A drone's signal board joins the flight controller to the motors and the spray gear. It sits under a cover that is open below, so it is cast in resin. The tray is both the mould for the resin and the board's mount.

- Board: 84 x 46 x 1.6 mm, with four 3.2 mm holes at 44 x 37 mm. Its plug sockets point up.
- Resin must flow under the board and stand 3 mm over it. It is poured thin and must not leak.
- The tray stands on a 1.9 mm sheet, held by four M4 screws from below at 76 x 40 mm. Threaded inserts, 5 mm across and 8 mm long, are available.
- Plugs go on and come off by hand from above, and lock with M8 and M12 screw rings.
- Vibration from the rotors, damp air, fertiliser mist.
- Only 200 are needed a year.

Two hundred trays a year do not justify a mould, so this is a PA12 powder print, which also allows legs, pegs and thin walls in one piece.

The tray measures 90 x 52 mm outside with 1.5 mm walls. That leaves 1.5 mm round the board for resin to run down. Four pegs of 6 mm hold the board 3 mm off the floor, and 2.8 mm tips go through its holes, so it stays in place while the resin sets. No screws are needed, as the resin then holds it. The walls rise 1 mm above the resin's level.

The inserts are longer than the 2 mm floor is thick. I put them into four legs, 10 mm across and 10 mm long, bored from below. The bores stop at the floor, which stays closed, so there is no hole for the resin to find. The push of the plugs comes down on the pegs, and the tray carries it 16 mm across to the legs. A push of 100 N puts 50 N x 16 mm = 800 N mm on the floor and its two long walls, about 9 MPa, and PA12 bears over 40.

The bores are 4.6 mm, 0.4 mm narrower than the inserts, which are melted in. In a bore of 5 mm, as wide as the inserts, the knurls would have nothing to grip and the screws could pull them out.

CAD program (CadQuery, mm):

```python
"""Signal tray."""

import cadquery as cq

BOARD = 1.6
TRAY_FLOOR = 2
TRAY_WALL = 1.5
TRAY_LEG_D = 10
POTTED = 3
TRAY_LONG, TRAY_WIDE, TRAY_ROUND = 90, 52, 4
TRAY_LEG, BOARD_RISE, TRAY_LEGS = 10, 3, [(x, y) for x in (-38, 38) for y in (-20, 20)]

INSERT_D = 5
INSERT_BORE = INSERT_D - 0.4  # the inserts are melted in, so that their knurls grip
INSERT_LONG = 8
BOARD_PEGS = [(x, y) for x in (-22, 22) for y in (-18.5, 18.5)]

resin_level = BOARD_RISE + BOARD + POTTED
foot = -TRAY_FLOOR - TRAY_LEG

cavity = (
    cq.Workplane("XY")
    .rect(TRAY_LONG - 2 * TRAY_WALL, TRAY_WIDE - 2 * TRAY_WALL)
    .extrude(20)
    .edges("|Z")
    .fillet(TRAY_ROUND - TRAY_WALL)
)
legs = cq.Workplane("XY", origin=(0, 0, foot)).pushPoints(TRAY_LEGS).circle(TRAY_LEG_D / 2).extrude(TRAY_LEG)
bores = (
    cq.Workplane("XY", origin=(0, 0, foot))
    .pushPoints(TRAY_LEGS)
    .circle(INSERT_BORE / 2)
    .extrude(INSERT_LONG + 2)
)

tray = (
    cq.Workplane("XY", origin=(0, 0, -TRAY_FLOOR))
    .rect(TRAY_LONG, TRAY_WIDE)
    .extrude(TRAY_FLOOR + resin_level + 1)
    .edges("|Z")
    .fillet(TRAY_ROUND)
    .cut(cavity)
    .union(legs)
    .cut(bores)
)

pegs = cq.Workplane("XY").pushPoints(BOARD_PEGS).circle(6 / 2).extrude(BOARD_RISE)
pins = cq.Workplane("XY").pushPoints(BOARD_PEGS).circle(2.8 / 2).extrude(BOARD_RISE + BOARD)

result = tray.union(pegs).union(pins)
```
